The long rear beam of a machine frame is a steel box tube, open at both ends. A thin cover plate closes each end and must be removable. This part gives the cover's screws something to hold in.

1. Tube: 80 × 100 mm outside, wall 4 mm, inside corners of radius 4.
2. The part must end flush with the tube's end, so that the cover lies flat on both.
3. Cover: 3 mm thick, with four M4 × 10 screws at the corners of a 58 × 78 mm rectangle, centred on the tube.
4. The screws carry only the cover and an occasional kick.
5. The part stays in the tube for good, and is painted with the frame.
6. Two per machine, 200 a year.

The tube's 4 mm wall is too thin to take an M4 thread in its edge, so the threads need a plate of their own inside. I cut it by laser from S235, which welds to the tube. It measures 70 × 90 with corners of radius 6, which leaves a gap of 1 mm along the sides and 2.2 mm in the corners. At the tube's exact inside, 72 × 92 with corners of radius 4, there would be no gap: with 1% off the tube's sides and 10% on each wall the inside comes out at 70.4 × 90.2, and the plate wouldn't go in. The tube's inner seam is ground away where the plate sits, and the weld fills the gap from the front and is ground flush for the cover.

The thickness follows from the screw. An M4 × 10 through a 3 mm cover leaves 7 mm. A 6 mm plate gives one and a half diameters of thread, and the tip comes out freely behind. The four holes are drilled and tapped on the 58 × 78 pattern, 6 mm from the plate's sides. There is also a Ø30 hole in the middle.

The part in build123d (millimetres):

```python
"""Beam plug."""

from functools import cache
from build123d import *

BEAM_W, BEAM_H, BEAM_T = 80, 100, 4
PLUG_T, PLUG_R, PLUG_GAP = 6, 6, 1  # the gap takes up the tube's tolerances, and then the weld
CAP_SCREWS = (58, 78)


def corners(w, h, about=(0, 0)):
    return [(about[0] + i * w / 2, about[1] + j * h / 2) for i in (-1, 1) for j in (-1, 1)]


CUT = Mode.SUBTRACT


def outline(points):
    """A polygon; a third number rounds that corner."""
    with BuildSketch() as sketch:
        Polygon(*[p[:2] for p in points], align=None)
        for p in points:
            if len(p) > 2 and p[2]:
                fillet(sketch.vertices().sort_by_distance((p[0], p[1], 0))[0], p[2])
    return sketch.sketch


def oblong(w, h, r=0, at=(0, 0)):
    return outline([(at[0] + i * w / 2, at[1] + j * h / 2, r) for i, j in ((-1, -1), (1, -1), (1, 1), (-1, 1))])


def prism(sketch, z0, z1, plane=Plane.XY, mode=Mode.ADD):
    extrude(plane.offset(z0) * sketch, amount=z1 - z0, dir=plane.z_dir, mode=mode)


def rod(d, z0, z1, spots=((0, 0),), plane=Plane.XY, mode=Mode.ADD):
    with Locations(*[plane.location * Pos(u, v, (z0 + z1) / 2) for u, v in spots]):
        Cylinder(d / 2, abs(z1 - z0), mode=mode)


def drill(spots, d, z0, z1, plane=Plane.XY):
    rod(d, z0, z1, spots, plane, CUT)


@cache
def make_beam_plug():
    """Welded into the rear beam's end for the cap's screws"""
    with BuildPart() as plug:
        prism(oblong(BEAM_W - 2 * (BEAM_T + PLUG_GAP), BEAM_H - 2 * (BEAM_T + PLUG_GAP), PLUG_R), 0, PLUG_T)
        drill([(0, 0)], 30, 0, PLUG_T)
        drill(corners(*CAP_SCREWS), 4, 0, PLUG_T)
    return plug.part


result = make_beam_plug()
```
